This is the left half of a toy boar's head, pushed together by a child. It holds gears, motor, tusks, jaw and panel hinge. Places are (forward, up) in mm from midway between the leg axles; depths run outward from the seam.
- Right half: 2 mm pegs, 2.8 long, at (22, 37.3), (9.8, 30.2), (44.8, 35.3).
- 2 mm shafts: turning at (15.3, 18.2), still at (19.2, 9.1); fixed pin at (25.9, 18.2), to depth 6.2. Gears lie below 4.2 and beyond 7.15.
- Motor: 6 mm, upright at 15.3 forward, axis 2.8 beyond the seam, heights 27.6 to 39.6. Its two 0.5 mm leads come in from behind, about 33 up at depths 1.5 and 2.5, and rise to its top.
- Panel pin: 1.9 mm, depth 3.6 to 6.6, at (9.1, 39.9); friction holds it. Its 4.4 mm knuckle lies between the seam and depth 3.6 and swings up 87°.
- Tusk rod: 2.4 mm at (39.7, 28.4), entering from 30° below forward. Its lever, 2.4 thick at depth 5.2 to 6.8, stops at 124° and 207° from forward, upward positive. 4 N acts 8.4 from the rod.
- Jaw pivot: 2.8 mm, from depth 9 outward, at (25.9, 18.2); same entry.
- Shell at depth 10, pegs 4.4 mm at (20.2, 31), 2.4 mm at (31.6, 23.6).
- 20 N down on top; 50,000 a year.

So many seats in one piece call for injection moulding, in ABS for stiffness and steady size. The skin is 1.2 mm. The gears need bearings well inside it, so a second plate stands between depths 5.8 and 7, with bosses down to 4.35. That leaves the gears 0.15 mm of float and gives the turning shaft about 2 mm of bearing between its lead-ins.

The tusk rod snaps through a 2.0 mm mouth. The seat's lower side is rigid and carries the rod; a 1 mm slit turns the upper side into a spring finger. Two 2.6 mm posts stop the lever. A finger's 4 N x 8.4 mm puts 8 N on one post 4.2 mm out, which bends its root at about 12 MPa.

A ramped groove leads the jaw's pivot in and spreads the jaw by 0.6 mm on the way. The panel's eye is 0.1 mm tight on three lands, so it rubs evenly. Peg sockets grip on three crush ribs, which a child can push home. The 20 N on top is to be tested.

CAD program (CadQuery, mm):

```python
"""Left head half. X is forward and Y up, from midway between the leg axles. It is built with Z as the depth outward from the seam; the last step mirrors it, so the finished part's depths run along -Z."""

import cadquery as cq
from math import acos, atan2, copysign, cos, degrees, dist, hypot, radians, sin, tan

AXLE_X = 15.3
CAM_HEIGHT, HEAD_CENTRES = 18.2, 10.6
CAM_AXIS = (AXLE_X, CAM_HEIGHT)
JAW_AXIS = (AXLE_X + HEAD_CENTRES, CAM_HEIGHT)
IDLER_AXIS = (19.2, CAM_HEIGHT / 2)  # the still shaft; its gear must clear a larger one behind it
TUSK_AXIS = (39.7, 28.4)
TRAY_AXIS = (9.1, 39.9)
WALL, RIB, DRAFT = 1.2, 1.0, 0.7
SLOPE = tan(radians(DRAFT))
TIGHT, FIRM = 0.08, 0.1  # interference on crush ribs; those that shut body and head or hold the legs on are firm
HINGE_TIGHT = 0.1
HINGE_GRIP = 1.2
CRUSH_RIBS = 3
HINGE_LAND = 0.4
RELIEF = 0.06
PLAY, FINE_PLAY, SNUG = 0.2, 0.1, 0.05  # moulding on moulding, gear on steel wire, and a pin that stands still in its seat
FLOAT, LEAD_IN, GRIP = 0.15, 0.3, 3
SHAFT_D = 2
PEG_D, SOCKET_D = 2, 4
SIDE = 13.5
SKIN = SIDE - WALL
HEAD_PEG, HEAD_PEG_D, HEAD_PEG_DEPTH, SNOUT_PEG, SNOUT_PEG_D = (20.2, 31), 4.4, 2.6, (31.6, 23.6), 2.4
HEAD_SIDE, HEAD_CROWN, HEAD_EDGE = 10, 2, 0.4
PLATE_LEVEL, TUSK_BEARING = 7, 7.2
HEAD_TOP = [(37.3, 21.7, 3), (41.2, 26.8, 1), (48.8, 29.9, 0.8), (46.4, 42, 0.8), (29.5, 40.4, 1), (20.5, 43.3), (12.5, 42.9), (7.1, 41.5, 2)]
LEFT_HEAD = HEAD_TOP + [(6.8, 27.6, 3), (14.8, 27.4, 1), (22.3, 21.5, 2), (32.5, 20.3, 3)]
LEFT_PLATE = [(12.9, 28.4, 0.5), (13.7, 23.5, 3), (12.4, 17.6, 3), (17.6, 5.8, 2), (29.6, 14.3, 3), (32.3, 21, 0.5), (22.6, 22.4, 2), (15.2, 28.2, 0.5)]
HEAD_OPENING = [(2, 2), (44.4, 2), (44.4, 32), (11.6, 32), (11.6, 38.4), (2, 38.4)]
TUSK_OPENING = [(36.6, 18), (44, 18), (44, 31), (36.6, 31)]
KNUCKLE_NOTCH = [(4, 37.5), (11.7, 37.5), (11.7, 40.4), (9.9, 43.7), (4, 43.7)]
BRIDGE = [(26.8, 43, 0.5, 0.5), (28.3, 40.7, 0.8, 0.9), (30.3, 38.8, 1.6, 1.6), (33, 37.6, 2.6, 2.3), (36.5, 37.3, 3.4, 3.1), (40, 37.8, 3.9, 3.8), (43.5, 39.1, 4.2, 4.5), (47, 41.1, 4.4, 5.4), (50.5, 43.6, 4.4, 6.2)]
NOSE_CHINE = [(43.4, 27.5, 0.6, 0.8), (50, 30.1, 4.6, 6)]
NOSE_CENTRE, NOSE_TILT, NOSE_WALL = (47.8, 35.1), 11, 1.7
NOSTRIL_LEVEL, NOSTRIL_LENGTH, NOSTRIL_WIDTH, NOSTRIL_DEPTH = 4, 8.4, 3.8, 0.6
EYE, EYE_D = (28.4, 33.9), 2
HEAD_POSTS = [(22, 37.3), (9.8, 30.2), (44.8, 35.3)]
ENTRY_ANGLE, CLIP_SLIT = -30, 1  # tusks, link and jaw enter the head together from this way
PIVOT_D = 2.8
PIVOT_BOSS_D = 4.8
PIVOT_LEVEL = 9
PIVOT_SNAP, RAMP_TOP, RAMP_FOOT, RAMP_WIDTH = 0.6, 2, 4.6, 3.2  # the ramp spreads each side plate of the jaw by PIVOT_SNAP
MOTOR_D = 6
MOTOR_Y = -2.8
MOTOR_HEIGHT = 27.6
CRADLE_TOP, SADDLES = -1, (2, 8)
COMPOUND_END = 4.2
JAW_SWING = 26
JAW_PIN = (10, -5.2)
LINK_LENGTH = 13
HOOK_WALL = 1
ROD_D, SNAP = 2.4, 0.4  # each hook's mouth is SNAP narrower than its round pin
LEVER_LEVELS = (5.2, 6.8)
TUSK_STOP_AT = 4.2
TUSK_STOP_D = 2.6
JAW_OPEN = 28
JAW_CLENCHED = -3.4
CRANK_RADIUS = 4.5
CRANK_ANGLE = 101
KNUCKLE_D = 4.4
KNUCKLE_WIDTH = 7.2
TRAY_PIN_D = 1.9
TRAY_PIN_LENGTH = 3


def polar(radius, angle, origin=(0, 0)):
    return origin[0] + radius * cos(radians(angle)), origin[1] + radius * sin(radians(angle))


def heading(a, b):
    return degrees(atan2(b[1] - a[1], b[0] - a[0]))


def turn(point, angle, origin=(0, 0)):
    return polar(hypot(*point), heading((0, 0), point) + angle, origin)


def contour(corners, grow=0.0, level=0.0, smooth=True):
    """A closed wire through these corners, grown all round. A corner without a radius is blended as far as its sides allow, or stays sharp."""
    points = [cq.Vector(*c[:2]) for c in corners]
    if sum(a.cross(b).z for a, b in zip(points, points[1:] + points[:1])) < 0:
        return contour(corners[::-1], grow, level, smooth)
    bends = []
    for corner, before, point, after in zip(corners, points[-1:] + points, points, points[1:] + points[:1]):
        come, go = (point - before).normalized(), (after - point).normalized()
        half = atan2(come.cross(go).z, come.dot(go)) / 2
        out = (come + go).normalized().cross(cq.Vector(0, 0, 1))
        radius = corner[2] if len(corner) > 2 else 0.47 * min((point - before).Length, (after - point).Length) / abs(tan(half))
        radius = max(radius + grow * copysign(1, half), 0.1) if smooth else 0
        apex, reach = point + out * (grow / cos(half)), radius * abs(tan(half))
        bends.append((apex - come * reach, apex - out * copysign(radius / cos(half) - radius, half), apex + go * reach))
    outline = cq.Workplane("XY", origin=(0, 0, level))
    if not smooth:
        return outline.polyline([(bend[1].x, bend[1].y) for bend in bends]).close()
    bends = [[(p.x, p.y) for p in bend] for bend in bends]
    outline = outline.moveTo(*bends[0][0]).threePointArc(*bends[0][1:])
    for bend in bends[1:]:
        outline = outline.lineTo(*bend[0]).threePointArc(*bend[1:])
    return outline.close()


def drafted(corners, wide, narrow, grow=0.0, smooth=True, draft=DRAFT):
    """An outline drawn out between two levels, which leans in from the first by the draft."""
    lean = abs(narrow - wide) * tan(radians(draft))
    wires = [contour(corners, grow, wide, smooth).val(), contour(corners, grow - lean, narrow, smooth).val()]
    return cq.Workplane(obj=cq.Solid.makeLoft(wires, True))


def rectangle(centre, length, width, angle=0):
    return [turn((a * length / 2, b * width / 2), angle, centre) for a, b in ((-1, -1), (1, -1), (1, 1), (-1, 1))]


def turned(steps, at=(0, 0)):
    """A round feature from its (diameter, level) steps."""
    section = [(0, steps[0][1]), *[(d / 2, level) for d, level in steps], (0, steps[-1][1])]
    return cq.Workplane("XZ", origin=(*at, 0)).polyline(section).close().revolve(360, (0, 0), (0, 1))


def boss(at, d, root, end):
    """A drafted post, d across at its end."""
    return turned([(d + 2 * SLOPE * abs(end - root), root), (d, end)], at)


def seat(at, d, mouth, floor):
    """A hole with a lead-in, straight where it grips and drafted beyond."""
    way, depth = copysign(1, floor - mouth), abs(floor - mouth)
    steps = [(d + LEAD_IN, mouth), (d, mouth + way * LEAD_IN), (d, mouth + way * min(depth, GRIP))]
    return turned(steps + [(d - 2 * SLOPE * (depth - GRIP), floor)] * (depth > GRIP), at)


def fluted(at, d, level, length, tight=TIGHT):
    """A hole that grips a pin of diameter d on three narrow flats, so that these crush and the hub is hardly stretched."""
    plane = cq.Workplane("XY", origin=(*at, level))
    flats = plane.polygon(CRUSH_RIBS, (d - tight) / cos(radians(180 / CRUSH_RIBS))).extrude(length)
    return plane.polygon(12, (d + RELIEF) / cos(radians(180 / 12))).extrude(length).intersect(flats)


def socket(at, d, mouth, floor, tight=TIGHT):
    """A seat that grips a peg of diameter d on crush ribs."""
    return (
        seat(at, d - tight - RELIEF, mouth, floor)
        .union(fluted(at, d, mouth, copysign(min(abs(floor - mouth), GRIP), floor - mouth), tight))
        .union(turned([(d + PLAY, mouth), (d - PLAY, mouth + copysign(LEAD_IN, floor - mouth))], at))
    )


def friction_eye(at, d, mouth, floor):
    """A blind eye that guides a pin of diameter d. At its far end it is tight on the pin, and fluted so that only three lands rub."""
    plane = cq.Workplane("XY", origin=(*at, floor))
    lands = plane.polarArray(d / 2, 0, 360, CRUSH_RIBS).rect(d / 2, HINGE_LAND).extrude(-HINGE_GRIP)
    core = plane.circle((d - HINGE_TIGHT) / 2).extrude(-HINGE_GRIP)
    eye = plane.circle((d + RELIEF) / 2).extrude(-HINGE_GRIP).cut(lands).union(core)
    return seat(at, d + RELIEF, mouth, floor - HINGE_GRIP).union(eye)


def snap_eye(plane, d, reach, height):
    """A running eye for a round pin, which snaps in from the plane's +X through a flared mouth."""
    eye, mouth = (d + PLAY) / 2, (d - SNAP) / 2
    lip = [(0, mouth), (eye, mouth), (eye + HOOK_WALL, eye), (eye + HOOK_WALL + reach, eye)]
    entry = plane.polyline([(u, -v) for u, v in lip] + lip[::-1]).close().extrude(height)
    return plane.circle(eye).extrude(height).union(entry)


def bore(d, start, end, at=(0, 0)):
    """A through hole with a lead-in at each end."""
    return turned([(d + LEAD_IN, start), (d, start + LEAD_IN), (d, end - LEAD_IN), (d + LEAD_IN, end)], at)


def bridge(inset):
    """What the concave bridge of the nose takes from the head, this far under the skin."""
    sections = []
    for k, (x, top, across, down) in enumerate(BRIDGE):
        before, after = BRIDGE[max(k - 1, 0)], BRIDGE[min(k + 1, len(BRIDGE) - 1)]
        top -= inset * hypot(1, (after[1] - before[1]) / (after[0] - before[0]))
        edge, fall = HEAD_SIDE - inset + 0.06, tan(radians(HEAD_CROWN))
        start, corner, end = (top - fall * (edge - across), edge - across), (top - fall * edge, edge - across / 8), (top - fall * edge - down, edge)
        section = (
            cq.Workplane("YZ", origin=(x, 0, 0))
            .bezier([start, corner, end])
            .polyline([(end[0], HEAD_SIDE + 2), (50, HEAD_SIDE + 2), (50, -1), (top + fall, -1)], includeCurrent=True)
            .close()
        )
        sections.append(section.val())
    return cq.Workplane(obj=cq.Solid.makeLoft(sections))


def nose_chine(inset):
    """What the rounded lower edge of the snout takes from the head, this far under the skin."""
    sections = []
    for x, floor, across, up in NOSE_CHINE:
        floor, edge = floor + inset, HEAD_SIDE - inset + 0.06
        start, corner, end = (floor, edge - across), (floor + up / 8, edge - across / 8), (floor + up, edge)
        section = (
            cq.Workplane("YZ", origin=(x, 0, 0))
            .bezier([start, corner, end])
            .polyline([(end[0], edge + 2), (floor - 2, edge + 2), (floor - 2, start[1])], includeCurrent=True)
            .close()
        )
        sections.append(section.val())
    return cq.Workplane(obj=cq.Solid.makeLoft(sections, True))


def head_body(inset=0.0):
    """The head half as one solid; with an inset, the room in it."""
    body = drafted(LEFT_HEAD, 0, HEAD_SIDE - inset, grow=0.2 - inset, draft=HEAD_CROWN)
    if inset:
        nose = cq.Plane((*NOSE_CENTRE, NOSTRIL_LEVEL), (*polar(1, NOSE_TILT + 90), 0), (*polar(1, NOSE_TILT), tan(radians(HEAD_CROWN))))
        body = body.cut(cq.Workplane(nose).workplane(offset=-inset * NOSE_WALL / WALL).rect(100, 100).extrude(20))
    else:
        body = body.faces(">Z").edges().fillet(HEAD_EDGE)
    return body.cut(bridge(inset)).cut(nose_chine(inset))


def nostril(length=2):
    """The nostril's recess, drawn out forward."""
    face = cq.Plane((*NOSE_CENTRE, NOSTRIL_LEVEL), (0, 0, -1), (*polar(1, NOSE_TILT), 0))
    slot = cq.Workplane(face).workplane(offset=-NOSTRIL_DEPTH).slot2D(NOSTRIL_LENGTH, NOSTRIL_WIDTH, 90).val()
    return cq.Workplane(obj=cq.Solid.extrudeLinear(cq.Face.makeFromWires(slot), cq.Vector(length, 0, 0)))


def saddle(height, root, end, axis):
    """A rib whose end is hollowed to the round of the motor."""
    motor = cq.Workplane("XZ", origin=(AXLE_X, MOTOR_HEIGHT + height + RIB, axis)).circle((MOTOR_D - TIGHT) / 2).extrude(2 * RIB)
    return drafted(rectangle((AXLE_X, MOTOR_HEIGHT + height), MOTOR_D + 0.4, RIB + 0.2), root, end, smooth=False).cut(motor)


def tusk_bearing(body):
    """A round seat whose lower side is rigid and carries the bar; a slit, hidden by the tusk's root, makes a spring finger of its upper side."""
    ring, inner = (ROD_D + PLAY) / 2 + HOOK_WALL, HEAD_SIDE - WALL
    outer, height = ring + CLIP_SLIT, HEAD_SIDE - TUSK_BEARING
    plane = cq.Workplane(cq.Plane((*TUSK_AXIS, TUSK_BEARING), (*polar(1, ENTRY_ANGLE), 0), (0, 0, 1)))
    slit = (
        plane.moveTo(ring, 0)
        .lineTo(outer, 0)
        .threePointArc((0, outer), (-outer, 0))
        .lineTo(-ring, 0)
        .threePointArc((0, ring), (ring, 0))
        .close()
        .extrude(height)
    )
    body = body.union(turned([(2 * ring, inner), (2 * ring, TUSK_BEARING)], TUSK_AXIS))
    body = body.cut(slit.union(snap_eye(plane, ROD_D, GRIP, height)))
    for jaw, way in ((JAW_CLENCHED, -1), (JAW_OPEN, 1)):
        at = turn((TUSK_STOP_AT, way * (ROD_D + TUSK_STOP_D + FINE_PLAY) / 2), crank_heading(jaw) - CRANK_ANGLE + 90, TUSK_AXIS)
        body = body.union(boss(at, TUSK_STOP_D, inner, LEVER_LEVELS[0] - LEAD_IN))
    return body


def pivot_ramp():
    """The groove that leads a pivot of the jaw to its seat, and spreads the side plate on the way."""
    top, foot = PIVOT_LEVEL + PIVOT_SNAP, PIVOT_LEVEL - FLOAT - FINE_PLAY
    plane = cq.Plane((*JAW_AXIS, 0), (*polar(1, ENTRY_ANGLE), 0), (*polar(1, ENTRY_ANGLE - 90), 0))
    section = [(0, top), (RAMP_TOP, top), (RAMP_FOOT, foot), (RAMP_FOOT + 1, foot), (RAMP_FOOT + 1, SKIN), (0, SKIN)]
    return cq.Workplane(plane).polyline(section).close().extrude(RAMP_WIDTH / 2, both=True)


def link_foot(jaw=0):
    """The place of the jaw's pin when the mouth is opened by this angle."""
    return turn(JAW_PIN, JAW_SWING - jaw, JAW_AXIS)


def crank_heading(jaw=0):
    """The way that the tusks' crank then points. It stays 1.2 of the link's travel short of dead centre."""
    span = dist(TUSK_AXIS, link_foot(jaw))
    return heading(TUSK_AXIS, link_foot(jaw)) - degrees(acos((CRANK_RADIUS ** 2 + span ** 2 - LINK_LENGTH ** 2) / (2 * CRANK_RADIUS * span)))


inner = HEAD_SIDE - WALL
room = head_body(WALL)
body = head_body().cut(room)
# Open below and behind
body = body.cut(drafted(HEAD_OPENING, 0, PLATE_LEVEL - WALL, smooth=False))
body = body.cut(drafted(TUSK_OPENING, 0, TUSK_BEARING, smooth=False))
body = body.union(contour(LEFT_PLATE, 0, PLATE_LEVEL - WALL).extrude(WALL))
# Face
body = body.cut(nostril())
body = body.union(boss(EYE, EYE_D + 1.8, inner, inner - 2))
body = body.cut(boss(EYE, EYE_D, HEAD_SIDE, inner - 1))
# Hinge of the tray: the lands rub with some 15 N mm once they have settled, and the panel's weight asks for 0.55
notch = KNUCKLE_WIDTH / 2 + PLAY
body = body.union(boss(TRAY_AXIS, KNUCKLE_D, inner, notch))
body = body.cut(drafted(KNUCKLE_NOTCH, 0, notch, smooth=False))
body = body.cut(friction_eye(TRAY_AXIS, TRAY_PIN_D, notch, notch + TRAY_PIN_LENGTH))
body = tusk_bearing(body)
# Pegs between the halves, and sockets for the shell
for at in HEAD_POSTS:
    body = body.union(boss(at, SOCKET_D, inner, 0))
    body = body.cut(socket(at, PEG_D, 0, inner - 0.5, FIRM))
body = body.union(boss(HEAD_PEG, HEAD_PEG_D + 2 * RIB, inner, HEAD_SIDE - HEAD_PEG_DEPTH - RIB))
body = body.union(boss(SNOUT_PEG, SNOUT_PEG_D + 2 * RIB, inner, HEAD_SIDE - HEAD_PEG_DEPTH - RIB + PLAY))
gear_side = COMPOUND_END + FLOAT
for at in (CAM_AXIS, JAW_AXIS, IDLER_AXIS):
    body = body.union(boss(at, SOCKET_D, PLATE_LEVEL - WALL, gear_side))
body = body.union(boss(JAW_AXIS, PIVOT_BOSS_D, PLATE_LEVEL, HEAD_SIDE))
body = body.union(drafted(rectangle(polar((RAMP_FOOT - PLAY) / 2, ENTRY_ANGLE, JAW_AXIS), RAMP_FOOT - PLAY, PIVOT_D, ENTRY_ANGLE), PLATE_LEVEL, HEAD_SIDE, smooth=False))
body = body.cut(bore(SHAFT_D + FINE_PLAY, gear_side, PLATE_LEVEL, CAM_AXIS))
body = body.cut(bore(SHAFT_D + SNUG, gear_side, PLATE_LEVEL, IDLER_AXIS))
body = body.cut(socket(JAW_AXIS, SHAFT_D, gear_side, PLATE_LEVEL - 0.4))
body = body.cut(seat(JAW_AXIS, PIVOT_D + PLAY, HEAD_SIDE, PLATE_LEVEL + 0.6))
body = body.union(saddle(SADDLES[1] - 2, inner, CRADLE_TOP + PLAY, MOTOR_Y))
body = body.cut(pivot_ramp())
body = body.cut(socket(HEAD_PEG, HEAD_PEG_D, HEAD_SIDE, HEAD_SIDE - HEAD_PEG_DEPTH))
body = body.cut(socket(SNOUT_PEG, SNOUT_PEG_D, HEAD_SIDE, HEAD_SIDE - HEAD_PEG_DEPTH))

result = body.mirror("XY")
```
